- Distributes oil inside a dredging robot's valve box, which is full of clean water: 160 bar, 90 l/min in all. 60 a year.
- Bolts to a vertical wall. Datum on the wall, x across, z up. Coupling holes of 33 mm at (26, 29) for pressure and (-26, 29) for return; both take G3/4.
- Fixing holes for M10 at (±36, 59) and (0, 16). An O-ring in the wall, 95 × 66 mm on its middle line and centred at (0, 37.5), surrounds all five.
- Carries four ISO 4401-03 valve stacks, each 46 mm wide, with two G1/2 outlets per valve.
- Also carries one M27 × 2 cartridge regulator for 84 l/min, fed at its nose and open at its side, with G3/4 feed and return for a pump motor.
- Every passage must be open to cleaning.

Two straight galleries in line with the wall's coupling holes give the shortest way for the full flow. At 18 mm diameter, 90 l/min runs at 5.9 m/s.

The block is C45, milled to 104 × 280 × 75 mm and nickel plated against the water. It covers the wall's O-ring. Valves sit on top at 50 mm pitch, 4 mm apart.

The cartridge screws into the front end of the pressure gallery, so its nose is fed without another drilling. Its side outlet rises to a G3/4 port on top.

Every hole is square to its face, which keeps the jigs simple. P and T ports go straight down to cross ways drilled from the sides through the galleries. Eight M10 × 1 taper plugs close these ways and come out for cleaning. The G1/2 outlets lie above them, four on each side. Beside each gallery 17 mm of steel remains to the side face.

The part in build123d (millimetres):

```python
"""Manifold. y = 0 is the middle of its length: the wall is at y = 140, the front end at y = -140. x and z are the wall's."""

from build123d import *

SIDES = (1, -1)  # left, right
PITCH = {4: 0.7, 5: 0.8, 6: 1, 8: 1.25, 10: 1.5, 12: 1.75, 16: 2}
G14, G12, G34 = 13.2, 21, 26.4  # pipe threads G1/4, G1/2 and G3/4 (ISO 228)
PIPE_CORE = {G14: 11.8, G12: 19, G34: 24.5}
OIL_PLUG = 10
OIL_PLUG_PITCH = 1
BLOCK_W = 104
BLOCK_L = 280
BLOCK_H = 75
BLOCK_BOLTS = [(-36, 59), (36, 59), (0, 16)]
STATIONS = [50 * k - 55 for k in range(4)]
VALVE_BOLTS = [(-21.5, -15.5), (19, -16.25), (19, 16.25), (-21.5, 15.5)]
VALVE_AB, VALVE_PT, VALVE_PORT = (-8.8, 8.7), 10.4, 7
GALLERY_X, GALLERY_Z, GALLERY_D, WORK_PORT_Z = 26, 29, 18, 55
GALLERIES = [(-GALLERY_X, GALLERY_Z), (GALLERY_X, GALLERY_Z)]  # return, pressure


def drill(d, depth, places, point=False):
    """Holes down the -z of each place, in the piece that is being built."""
    with Locations(*places):
        Cylinder(d / 2, depth, align=DOWN, mode=Mode.SUBTRACT)
        if point:
            with Locations((0, 0, -depth)):
                Cone(0, d / 2, 0.3 * d, align=DOWN, mode=Mode.SUBTRACT)


def tap(d, depth, places):
    """Blind tapped holes, drilled three pitches deeper."""
    drill(d, depth, places)
    drill(d - PITCH[d], depth + 3 * PITCH[d], places, point=True)


def facing(at, way):
    """A place at a point, with its z along way."""
    return Location(Plane(origin=at, z_dir=way))


UP, DOWN = (Align.CENTER, Align.CENTER, Align.MIN), (Align.CENTER, Align.CENTER, Align.MAX)
CROSS_WAYS = [facing((s * BLOCK_W / 2, y - s * VALVE_PT, GALLERY_Z), (s, 0, 0)) for s in SIDES for y in STATIONS]  # each runs through a gallery to the foot of a P or T port, and is plugged
CROSS_WAY_L, CROSS_PLUG_TAP = BLOCK_W / 2 + 4, 10
VALVE_TAP, WORK_PORT_TAP, MAIN_PORT_TAP, BLOCK_TAP, PORT_RUN_OUT = 10, 15, 17, 19, 4
WORK_WAY_D, WORK_WAY_L, PUMP_WAY_D = 8, BLOCK_W / 2 - 7, 16
CAVITY = [(27, 17), (25, 34), (23, 48)]  # for an M27 x 2 cartridge: thread, side chamber and reamed nose, each with its depth
CAVITY_MOUTH, REAM_STOCK = 31, 0.5  # the countersink is the seat of its O-ring
END_PORTS = [facing((x, s * BLOCK_L / 2, z), (0, s, 0)) for s in SIDES for x, z in GALLERIES]
PUMP_RETURN, PUMP_CAVITY, PUMP_FEED = *END_PORTS[2:], Pos(GALLERY_X, 26 - BLOCK_L / 2, BLOCK_H)
MAIN_PORTS = [*END_PORTS[:2], PUMP_RETURN, PUMP_FEED]
SIDE_PORTS = [facing((s * BLOCK_W / 2, y, WORK_PORT_Z), (s, 0, 0)) for s in SIDES for y in STATIONS]
BLOCK_TAPS = [facing((x, BLOCK_L / 2, z), (0, 1, 0)) for x, z in BLOCK_BOLTS]

with BuildPart() as block:
    Box(BLOCK_W, BLOCK_L, BLOCK_H, align=UP)
    drill(GALLERY_D, BLOCK_L, END_PORTS[:2])
    for size, depth, ports in ((G34, MAIN_PORT_TAP, MAIN_PORTS), (G12, WORK_PORT_TAP, SIDE_PORTS)):
        drill(size, depth, ports)
        drill(PIPE_CORE[size], depth + PORT_RUN_OUT, ports, point=True)
    for k, (d, depth) in enumerate(CAVITY):
        drill(d, depth, [PUMP_CAVITY], point=k == 1)
    drill(CAVITY[2][0] - REAM_STOCK, CAVITY[2][1], [PUMP_CAVITY], point=True)
    with Locations(PUMP_CAVITY):
        Cone(0, CAVITY_MOUTH / 2, CAVITY_MOUTH / 2, align=DOWN, mode=Mode.SUBTRACT)
    drill(PUMP_WAY_D, BLOCK_H - GALLERY_Z, [PUMP_FEED], point=True)
    drill(WORK_WAY_D, WORK_WAY_L, SIDE_PORTS, point=True)
    drill(VALVE_PORT, BLOCK_H - WORK_PORT_Z, [Pos(x, y, BLOCK_H) for x in VALVE_AB for y in STATIONS], point=True)
    drill(VALVE_PORT, BLOCK_H - GALLERY_Z, [Pos(0, way.position.Y, BLOCK_H) for way in CROSS_WAYS], point=True)
    drill(OIL_PLUG - OIL_PLUG_PITCH, CROSS_WAY_L, CROSS_WAYS, point=True)
    drill(OIL_PLUG, CROSS_PLUG_TAP, CROSS_WAYS)
    tap(5, VALVE_TAP, [Pos(x, y + v, BLOCK_H) for x, v in VALVE_BOLTS for y in STATIONS])
    tap(10, BLOCK_TAP, BLOCK_TAPS)

result = block.part
```
